A glass code disc has to turn with a servo motor's shaft, be set to any angle, and come off again for repair. This part joins the two. The motor's shaft ends in a 1:10 taper, 9.25 mm at the datum, which is the front face of the encoder's housing, and 14 long from there, with an M4 thread in its end.

Two bearings of 15 bore with extra internal clearance sit at 0.5 to 5.5 and 7.5 to 12.5 from the datum. Behind them it passes through a housing lip 21.5 across, which ends at 15. The disc has a 16 bore, is 54 across and 1 thick, and its front face must lie at 19.3. Under it a sensor board 1.6 thick lies on the housing at 15, its edge 15.5 from the axis; the sensor on it is 1.7 high and stays 1 clear of the disc. The main board begins at 30; setting and clamping are done through its 9 mm hole, with an M4 socket screw and spring washer. It reaches 2500 rpm and about 110 °C, and 1,500 are wanted yearly.

A taper centres the disc without play and locks at any angle, so I bore this part to fit the motor's. It is turned from 303 stainless, which cuts easily and stays clean beside the optics. The journal is then ground to 15.005 on a mandrel in the taper, so that the two run true together. That is a light press fit, which the bearings' extra clearance allows for. The disc's seat and pilot are finished on the same mandrel.

A 17.5 shoulder stops the rear bearing and passes the lip with 2 mm to spare. A flange 28 across and 3 thick supports the glass, and a 15.98 pilot centres it. The overall length is 22.3 mm, so the M4 head ends 2.8 mm below the main board.

A slot 1.6 wide across the end takes a screwdriver for setting the angle. At 1:10 the taper won't let go by itself. The hole for the M4 screw is therefore tapped M5, and a larger screw, pushing on a set screw first put in the motor's shaft, forces the part off.

The model, in FreeCAD:

```python
"""Encoder shaft."""

import FreeCAD as App
import Part
from FreeCAD import Vector

LEAD = 0.5  # lead-in chamfers
STUB_D = 9.25
STUB_L = 14
STUB_TAPER = 0.1
BORE_PLAY = 0.02
ENCODER_BEARING, ENCODER_BEARING_Z = (15, 24, 5), 0.5
SPACER = (15.1, 17.5, 2)
DECK = 15
BOARD_T = 1.6
ARRAY = (6, 5, 1.7)
DISC_GAP = 1
DISC_Z = DECK + BOARD_T + ARRAY[2] + DISC_GAP
SPINDLE_SHOULDER_D, SPINDLE_FLANGE_D, SPINDLE_FLANGE_T, SPINDLE_PILOT_D, SPINDLE_L = 17.5, 28, 3, 16, DISC_Z + 3
SPINDLE_TIGHT = 0.005  # ground to k5; the bearings are C3, as the fit, the taper and heat all widen their inner rings
FORCING_THREAD = 5  # the M4 screw passes through it; an M5 screw in its place forces the encoder off the taper
ZERO_SLOT_W, ZERO_SLOT_DEPTH = 1.6, 1.5  # for the screwdriver that turns the disc to the magnets


def turned(profile):
    """Revolves a profile of (diameter, z) into a solid."""
    points = [Vector(d / 2, 0, z) for d, z in profile]
    half = Part.Face(Part.makePolygon(points + points[:1]))
    return half.revolve(Vector(0, 0, 0), Vector(0, 0, 1), 360)


def taper(z):
    """The diameter of the encoder's taper at a height above its housing's face."""
    return STUB_D - STUB_TAPER * z


SPACER_Z = ENCODER_BEARING_Z + ENCODER_BEARING[2]
ENCODER_BEARING_ZS = (ENCODER_BEARING_Z, SPACER_Z + SPACER[2])
ENCODER_SEAT_L = ENCODER_BEARING_ZS[1] + ENCODER_BEARING[2]
SPINDLE_JOURNAL, SPINDLE_PILOT = ENCODER_BEARING[0] + SPINDLE_TIGHT, SPINDLE_PILOT_D - BORE_PLAY
SPINDLE_OUTSIDE = [(SPINDLE_JOURNAL - LEAD, 0), (SPINDLE_JOURNAL, LEAD), (SPINDLE_JOURNAL, ENCODER_SEAT_L), (SPINDLE_SHOULDER_D, ENCODER_SEAT_L), (SPINDLE_SHOULDER_D, DISC_Z - SPINDLE_FLANGE_T),
                   (SPINDLE_FLANGE_D, DISC_Z - SPINDLE_FLANGE_T), (SPINDLE_FLANGE_D, DISC_Z), (SPINDLE_PILOT, DISC_Z), (SPINDLE_PILOT, SPINDLE_L - LEAD), (SPINDLE_PILOT - 2 * LEAD, SPINDLE_L)]
SPINDLE_INSIDE = [(taper(LEAD) + 2 * LEAD, 0), (taper(LEAD), LEAD), (taper(STUB_L + 1), STUB_L + 1), (FORCING_THREAD, STUB_L + 1), (FORCING_THREAD, SPINDLE_L)]

spindle = turned(SPINDLE_OUTSIDE + SPINDLE_INSIDE[::-1])
zero_slot = Part.makeBox(SPINDLE_FLANGE_D, ZERO_SLOT_W, ZERO_SLOT_DEPTH,
                         Vector(-SPINDLE_FLANGE_D / 2, -ZERO_SLOT_W / 2, SPINDLE_L - ZERO_SLOT_DEPTH))
spindle = spindle.cut(zero_slot)

result = spindle
Part.show(result)
```
